Eight rollers carry a 507 kg tracked vehicle on the inside of its rubber tracks. On rough ground one roller may bear 2.5 kN, with 1.5 kN sideways in a turn.

Measure from the roller's middle. The axle's centre is 45 mm above the track's running surface. The track's guide teeth are 14 mm high and reach out to 28 mm on each side of the middle, so the roller must run outside them and over them. The frame's walls stand at ±65 mm.

The fixed axle has 20 mm journals and shoulders at ±24.85 mm. It takes two 6204 bearings (20 x 47 x 14), each kept in by a 47 mm circlip and shielded by a 20 x 47 x 7 seal. The roller turns and the axle stands still, in grit and water. 320 a year.

The axle's height fixes the diameter at 90 mm. Two treads, 20 mm wide, straddle the guide teeth. Between them a waist 60 mm wide and 55 mm across leaves 2 mm beside the teeth and 3.5 mm over them. The treads' inner shoulders take the side load from the teeth. Their outer rims are chamfered by 2 mm. Sharp inner edges would cut into the roots of the rubber teeth in a turn, so they are rounded by 2 mm, which leaves 16 mm of each tread flat.

C45 hollow bar saves drilling out the core and wears better than mild steel. The roller is 100 mm wide, 15 mm clear of each wall.

From each end the bore takes the seal, then the circlip, then the bearing against a step at 25 mm. That is 0.15 mm beyond the axle's shoulder, so pressing the bearings in can't load their balls. The outer rings turn relative to the load and would creep in a loose seat, so the bore is 46.98 mm, a press fit, ground in line. Its thinnest wall, beside the step, is 4 mm.

The model, in OpenSCAD:

```openscad
// Road roller.

$fn = 180;
eps = 0.01;

ROLLER_D = 90;
ROLLER_W = 100;
// clears the guide lugs
WAIST_D = 55;
WAIST_W = 60;
RIM_CHAMFER = 2;
TREAD_ROUND = 2;  // on the treads' inner edges, which would cut the roots of the guide lugs
WHEEL_BEARING = [20, 47, 14];
WHEEL_BORE = WHEEL_BEARING[1] - 0.02;
// the step that a wheel bearing is pressed against, and the bore between the two steps
U_BEARING = 25;
WHEEL_CORE = 42;
U_WHEEL_CLIP = U_BEARING + WHEEL_BEARING[2];
// DIN 472, 47 mm
CLIP_GROOVE_D = 49.5;
CLIP_GROOVE_W = 1.85;

// A turned piece, alike at both ends, from the corners (diameter, z) of its upper half.
module turned(side) {
    rotate_extrude()
        polygon(concat(
            [for (i = [len(side) - 1 : -1 : 0]) [side[i][0] / 2, -side[i][1]]],
            [for (c = side) [c[0] / 2, c[1]]]
        ));
}

module body() {
    half = ROLLER_W / 2;
    turned(concat(
        [[WAIST_D, WAIST_W / 2]],
        [for (a = [-90 : 7.5 : 0])
            [ROLLER_D - 2 * TREAD_ROUND * (1 - cos(a)), WAIST_W / 2 + TREAD_ROUND * (1 + sin(a))]],
        [[ROLLER_D, half - RIM_CHAMFER], [ROLLER_D - 2 * RIM_CHAMFER, half], [0, half]]
    ));
}

// From each end of a wheel: the seat of a seal, a circlip's groove, and the seat of a bearing, down to its step.
module bearing_bore() {
    half = ROLLER_W / 2;
    far = U_WHEEL_CLIP + CLIP_GROOVE_W;
    turned([
        [WHEEL_CORE, U_BEARING],
        [WHEEL_BORE, U_BEARING],
        [WHEEL_BORE, U_WHEEL_CLIP],
        [CLIP_GROOVE_D, U_WHEEL_CLIP],
        [CLIP_GROOVE_D, far],
        [WHEEL_BORE, far],
        [WHEEL_BORE, half - 1],
        [WHEEL_BORE + 2, half],
        [WHEEL_BORE + 2, half + eps],
        [0, half + eps]
    ]);
}

difference() {
    body();
    bearing_bore();
}
```
